Return oil from a machine's clamp valves enters a vented header tank through this pipe, at up to 150 l/min. The tank's floor is 4 mm steel with a 28.4 mm hole. From the floor's underside, the oil level varies between 385 and 555 mm, and the oil should enter without stirring in air. Below the floor, a hose union with a cutting ring for 28 mm tube grips the last 18 mm and needs room for a spanner. We need 120 a year.

The union fixes the outside at 28 mm, so I saw standard S235 tube with a 2 mm wall and weld it into the floor. Apart from the outlet holes described below, it needs no further machining.

The length is 160 mm. Sixty hang below the floor's underside: 18 for the union's grip and the rest for the spanner and the weld. The other 100 reach up into the tank, so even the top outlet holes stay at least 294 mm under the surface. A disc on the top end adds 4 mm. That depth alone doesn't keep air out of the oil, as the speed shows.

The 24 mm bore carries 150 l/min at about 5.5 m/s. That is quick for a return line, but I accept it over so short a pipe.

An open mouth, though, would send this stream straight up. After 285 mm its core would still run at about 6.2 × 24 / 285 × 5.5 = 2.9 m/s, which breaks the surface and stirs in air. So the pipe has a 4 mm disc welded over its top end and sixteen 12 mm holes through its wall, four in each row, at 25, 45, 65 and 85 mm above the floor's underside. Their 1810 mm² let the oil out sideways at about 1.4 m/s on average. The upper rows pass more than their share, as the stream piles up under the disc, but they pass it in 12 mm streams, which slow down in half the distance that a 24 mm one needs.

The part in FreeCAD (millimetres):

```python
"""Inlet pipe, upright: z = 0 is its lower end, and the tank floor's underside is at z = 60."""

import FreeCAD as App
import Part
from FreeCAD import Vector

INLET_D = 28
STUB_L = 60
DISC_T = 4  # shuts the top end
HOLE_D = 12
HOLE_ROWS = (25, 45, 65, 85)  # above the tank floor's underside


def make_pipe(diameter, wall, length):
    outer = Part.makeCylinder(diameter / 2, length)
    inner = Part.makeCylinder(diameter / 2 - wall, length)
    return outer.cut(inner)


def make_inlet_pipe(diameter, wall, length):
    """A pipe with a disc welded over its top end, and four outlet holes in each row."""
    disc = Part.makeCylinder(diameter / 2, DISC_T, Vector(0, 0, length))
    pipe = make_pipe(diameter, wall, length).fuse(disc).removeSplitter()
    for height in HOLE_ROWS:
        for way in (Vector(1, 0, 0), Vector(0, 1, 0)):  # each drilling goes through both walls
            start = Vector(0, 0, STUB_L + height) - way * diameter
            pipe = pipe.cut(Part.makeCylinder(HOLE_D / 2, 2 * diameter, start, way))
    return pipe


INLET_PIPE = (INLET_D, 2, STUB_L + 100)

result = make_inlet_pipe(*INLET_PIPE)
Part.show(result)
```
